Three of these parts hold a steel ring from inside its bore while a robot loads it into a lathe. Each stands in a 6 mm reamed hole, 10 mm deep, in the top of an aluminium gripper finger. The ring is 10 mm thick and lies 14 to 24 mm above the finger's top; nothing may project past its far face, which meets the chuck. Each jaw pushes outward with 190 N. The ring weighs up to 2.5 kg, and a sprung plate pushes it off with 11 N. On its way the part passes through an 8 mm slot in that plate. Chips and coolant are always present, and 9,000 parts are needed a year.

Length follows from the ring: 23.5 mm above the finger, 0.5 mm short of the ring's far face, and 9 mm in the hole, 32.5 mm in all. A pin level with that face would leave nothing for tolerance: with the usual ±0.3 mm on its length, it could stand 0.3 mm past the ring and meet the chuck first. At 32.5 mm even the longest ends 0.2 mm short. The diameter is 6.02 mm, a press fit in the 6 mm hole with 1 mm free on each side in the slot.

The push acts 19 mm above the finger, so the pin bends with 190 × 19 = 3,600 N mm, or about 170 MPa at the finger's top.

A smooth pin would slip in coolant. Twelve V grooves, 0.6 mm deep at 1 mm pitch, cover nearly the ring's whole thickness and bite into the bore. At a friction of 0.3 three pins hold 171 N, against 36 N of weight and plate.

Steel rings would soon wear soft teeth away. 42CrMo4 is turned with its grooves, hardened to 52 HRC, then ground centreless for the press fit. Oil keeps off rust.

The model, in FreeCAD:

```python
"""Finger pin, upright. z = 0 is its lower end, 9 mm below the finger's top."""

import math
import FreeCAD as App
import Part
from FreeCAD import Vector

PRESS = 0.02  # the pin is this much thicker than its hole
LEAD_IN = 0.5
GRIP_PIN = (6, 32.5)  # ends 0.5 short of the ring's far face, so that no pin meets the chuck
TEETH, TOOTH_PITCH, TOOTH_DEPTH = 12, 1, 0.6


def slope(angle):
    return math.tan(math.radians(angle))


def section(*corners):
    """Half section of a round piece from corners (diameter, z)."""
    points = [Vector(d / 2, 0, z) for d, z in corners]
    return Part.Face(Part.makePolygon(points + points[:1]))


def tooth_gaps():
    return [GRIP_PIN[1] - TOOTH_PITCH * k for k in range(TEETH, 0, -1)]


def finger_pin_section():
    d, length, half = GRIP_PIN[0] + PRESS, GRIP_PIN[1], TOOTH_DEPTH * slope(30)
    gaps = [corner for z in tooth_gaps() for corner in ((d, z - half), (d - 2 * TOOTH_DEPTH, z), (d, z + half))]
    return section(
        (0, 0),
        (d - 2 * LEAD_IN, 0),
        (d, LEAD_IN),
        *gaps,
        (d, length - 0.4),
        (d - 2 * 0.4, length),
        (0, length),
    )


def make_finger_pin():
    return finger_pin_section().revolve(Vector(0, 0, 0), Vector(0, 0, 1), 360)


result = make_finger_pin()
Part.show(result)
```
